This is the middle bone of a robot finger; we make 80 a year. Datum: the middle joint, y toward the fingertip's pad, z up, mm.

- Middle joint (0, 0) and drive joint (-8, 2): outer and inner finger links run here on shoulder screws of 3 mm, each with an M2 thread 3 mm long, one from each side.
- Tip joint (16, -14): the fingertip is a fork with a 3.5 mm slot and a fixed 2.5 mm pin, on which your part turns.
- In the fork a sprung 6 mm ball pushes toward -y with 32 N, 5 mm below the tip joint. It must hold the tip hooked against a fixed 2.5 mm pin, 3.75 mm behind and 4.5 mm below the tip joint. Forced, the tip gives way by about 38° and then stops on the same pin.

Worst load: 50 N on the pad, 36 mm from the middle joint.

Everything lies in one plane, so this can be a flat link. The fork's slot allows 3 mm with a quarter millimetre of air on each side, and 3 mm is also the length of the M2 threads.

The outline is three round eyes joined by tangents, of 3.2, 4 and 3.3 mm radius. The largest is at the middle joint, where 50 N x 36 mm = 1.8 N m bends the link. With the thread cut out of an 8 mm wide section, that makes 57 MPa, which 7075 takes easily; I want its strength for the two small threads.

From the tip joint a short horn, 5 mm wide, reaches 5 mm down to the ball. Its back lies 2.5 mm behind the joint, which is where the stop pin's surface is, so the spring holds the tip hooked against it. When the tip is forced straight, the pin meets the link's own back edge.

It is laser-cut; the threads and the tip joint's hole, reamed to 2.54 mm, follow in a jig.

The model, in OpenSCAD:

```openscad
// Finger middle. The origin is the wrist's centre, so the middle joint lies at y = -14, z = -168.

$fn = 96;

PLAY = 0.04;
BEND = [-14, -168];
HEEL = [-22, -166];
TIP_PIVOT = [2, -182];
FINGER_T = 3;
HEEL_EYE = 3.2;
TIP_EYE = 3.3;
BEND_EYE = 4;
HORN = [5, 2.5];
TIP_PIN = 2.5;
PIN = 2;

TIP_AXIS = TIP_PIVOT[1] - HORN[0];

// A link's face: round eyes [[y, z], radius] joined by their tangents.
module chain(eyes) {
    for (i = [0 : len(eyes) - 2])
        hull()
            for (eye = [eyes[i], eyes[i + 1]])
                translate(eye[0]) circle(r = eye[1]);
}

// Round holes at spots [y, z].
module drill(spots, d) {
    for (p = spots)
        translate(p) circle(d = d);
}

rotate([90, 0, 90])
    linear_extrude(height = FINGER_T, center = true)
        difference() {
            union() {
                chain([[HEEL, HEEL_EYE], [BEND, BEND_EYE], [TIP_PIVOT, TIP_EYE]]);
                chain([[TIP_PIVOT, HORN[1]], [[TIP_PIVOT[0], TIP_AXIS], HORN[1]]]);
            }
            drill([HEEL, BEND], PIN);
            drill([TIP_PIVOT], TIP_PIN + PLAY);
        }
```
